Three identical uprights in a disinfection robot hold a top plate 660 mm above a 4 mm deck, which makes 600 a year. Each meets an M6 screw at either end, and the deck also has two 3.1 mm holes on one diagonal, 6.5 mm off the centre both ways, to keep it square within half a degree. A flat lamp pan or equipment plate lies against its outward face, 10 mm from the centre line, on M4 screws 207, 352 and 497 mm above the deck, with a cover's M4 screw at 575; lamp leads 3 mm thick must cross behind the pan at 232 and 472, the tank leaves 14 mm inward of the centre line, and a knock on the robot brings up to 35 N sideways at the upper end.

A 20 mm square bar gives the flat face that the pan needs, 10 mm from the centre line, and stays clear of the tank. Sawing 6061-T6 bar to 660 mm leaves drilling, reaming, tapping and two small notches.

Held at both ends, the bar sees 35 N × 330 mm = 11.6 N m. Its section modulus is 1,333 mm³, so the stress is about 9 MPa. The size follows from the screws and the face, not from strength.

Both ends have M6 threads 14 mm deep. One screw alone would let the post turn, so two 3 mm dowels stand in the foot, 18.4 mm apart. With 0.1 of play in the deck they hold it within 0.3 degrees.

The four M4 holes go right through, and all three posts have the same set. The notches are 10 mm high and 4.5 deep, enough for a 3 mm lead to pass under the pan unpinched.

The part in CadQuery (millimetres):

```python
"""Post."""

import cadquery as cq

RECESS_Z = 592
PITCH = {3: 0.5, 4: 0.7, 5: 0.8, 6: 1, 8: 1.25, 10: 1.5, 12: 1.75}
HEAVY_PLATE = 6
PLATE = 4
SIDES = (1, -1)  # the signs of the two dowels and of the two notches
CHASSIS_Z = 64
CHASSIS_FACE = CHASSIS_Z + HEAVY_PLATE
PILLAR_L = 166
DECK_Z = CHASSIS_FACE + PILLAR_L
DECK_FACE = DECK_Z + PLATE
POST = 20
POST_L = 660
CASSETTE_SCREWS = (-145, 0, 145)  # from the middle of a cassette
FRONT_SHELL_SCREWS = (447, 815)
DOWEL_D = 3
DOWEL_L = 12
DOWEL_OUT = 4
DOWEL_AT = 6.5
NOTCH, NOTCH_Y = (10, 4.5), 120  # in the posts' faces, for the leads that cross behind a reflector
TOP_Z = DECK_FACE + POST_L


def turned(points):
    """The solid that an outline of (r, z) sweeps about z."""
    return cq.Workplane("XZ").polyline(points).close().revolve(360, (0, 0), (0, 1))


def tap_drill(d):
    return round(d - PITCH[d] + 0.01, 1)


def drilled_depth(d, depth):
    return depth + 3 * PITCH[d]


def tapped(d, depth):
    """The room of a blind tapped hole, down from z = 0: the thread, the drilled hole under it, and the drill's point."""
    core, floor = tap_drill(d) / 2, -drilled_depth(d, depth)
    return turned([(0, 0), (d / 2, 0), (d / 2, -depth), (core, -depth), (core, floor), (0, floor - 0.6 * core)])


DOWELS = [(side * DOWEL_AT, side * DOWEL_AT) for side in SIDES]
POST_THREAD = 14
POST_SCREWS = [*(RECESS_Z + up for up in CASSETTE_SCREWS), FRONT_SHELL_SCREWS[1]]
DOWEL_DEPTH = DOWEL_L - DOWEL_OUT + 2
foot = DECK_FACE
middle = RECESS_Z
screws = POST_SCREWS

r = DOWEL_D / 2
thread = tapped(6, POST_THREAD)
dowel_hole = turned([(0, 0), (r, 0), (r, DOWEL_DEPTH), (0, DOWEL_DEPTH + 0.6 * r)])
screw_holes = (
    cq.Workplane("XZ")
    .pushPoints([(0, z - foot) for z in screws])
    .circle(2)
    .extrude(POST, both=True)
)
notches = (
    cq.Workplane("XZ", origin=(0, -POST / 2, 0))
    .pushPoints([(0, middle + side * NOTCH_Y - foot) for side in SIDES])
    .rect(POST, NOTCH[0])
    .extrude(-NOTCH[1])
)

part = (
    cq.Workplane("XY")
    .box(POST, POST, TOP_Z - foot, centered=(True, True, False))
    .cut(thread.translate((0, 0, TOP_Z - foot)))
    .cut(thread.rotate((0, 0, 0), (1, 0, 0), 180))
)
for x, y in DOWELS:
    part = part.cut(dowel_hole.translate((x, y, 0)))

result = part.cut(screw_holes).cut(notches)
```
